The top of a monitor pole is an open sawn tube at about eye level, and it needs closing.

1. Tube: 34.9 mm outside, 30.9 mm inside, square end.
2. A collar with a 35.3 mm bore is lifted on and off over the closed end, so nothing may stand out beyond the tube's outside.
3. It goes in by hand, without glue or tools, and stays in when the collar brushes past.
4. It covers the sawn edge and has no sharp corner itself.
5. It carries no load. Indoor use.
6. 20,000 a year.

A soft plug does this in one piece: injection-moulded TPE, pressed in. The lid is 2.5 mm thick and exactly as wide as the tube. It hides the cut edge and still lets the collar pass. Its rim is rounded to 1.5 mm.

The grip comes from three ribs on a 14 mm spigot. As moulded, they stand 0.4 mm proud of the bore all round, and the tube squeezes them. The spigot's body clears the bore by 0.4 mm all round, so only the ribs rub and a hand can push it home.

The spigot is hollow, 1.8 mm thick at the lid and thinner toward the tip. This lets it give as it goes in, and keeps the lid free of a thick lump that would sink. The ribs are soft enough to strip from a plain mould.

The part in CadQuery (millimetres):

```python
"""Pole cap. Soft plug; its ribs are drawn as moulded, and the pole's bore squeezes them."""

import cadquery as cq

INCH = 25.4
POLE_D = 1.375 * INCH
LID_T = 2.5
POLE_WALL = 2
POLE_BORE = POLE_D - 2 * POLE_WALL
LID_WALL, LID_SPIGOT, LID_RIB, LID_RIBS, LID_PITCH = 1.8, 14, 0.4, 3, 3.5  # the ribs stand LID_RIB over the bore

crest, spigot = POLE_BORE / 2 + LID_RIB, POLE_BORE / 2 - LID_RIB
cap = (
    cq.Workplane("XZ")
    .polyline([(0, 0), (spigot - LID_WALL, 0), (spigot - LID_WALL + 0.2, -LID_SPIGOT), (spigot - 0.3, -LID_SPIGOT), (spigot, 0),
               (POLE_D / 2, 0), (POLE_D / 2, LID_T), (0, LID_T)])
    .close()
    .revolve(360, (0, 0, 0), (0, 1, 0))
    .edges(cq.selectors.RadiusNthSelector(0)).fillet(0.6)
    .edges(">Z").fillet(1.5)
)

for k in range(1, LID_RIBS + 1):
    z = -LID_PITCH * k
    rib = (
        cq.Workplane("XZ")
        .polyline([(crest, z), (crest - 1.2, z + 0.3), (crest - 1.2, z - 2.4), (crest, z - 1.2)])
        .close()
        .revolve(360, (0, 0, 0), (0, 1, 0))
    )
    cap = cap.union(rib)

result = cap
```
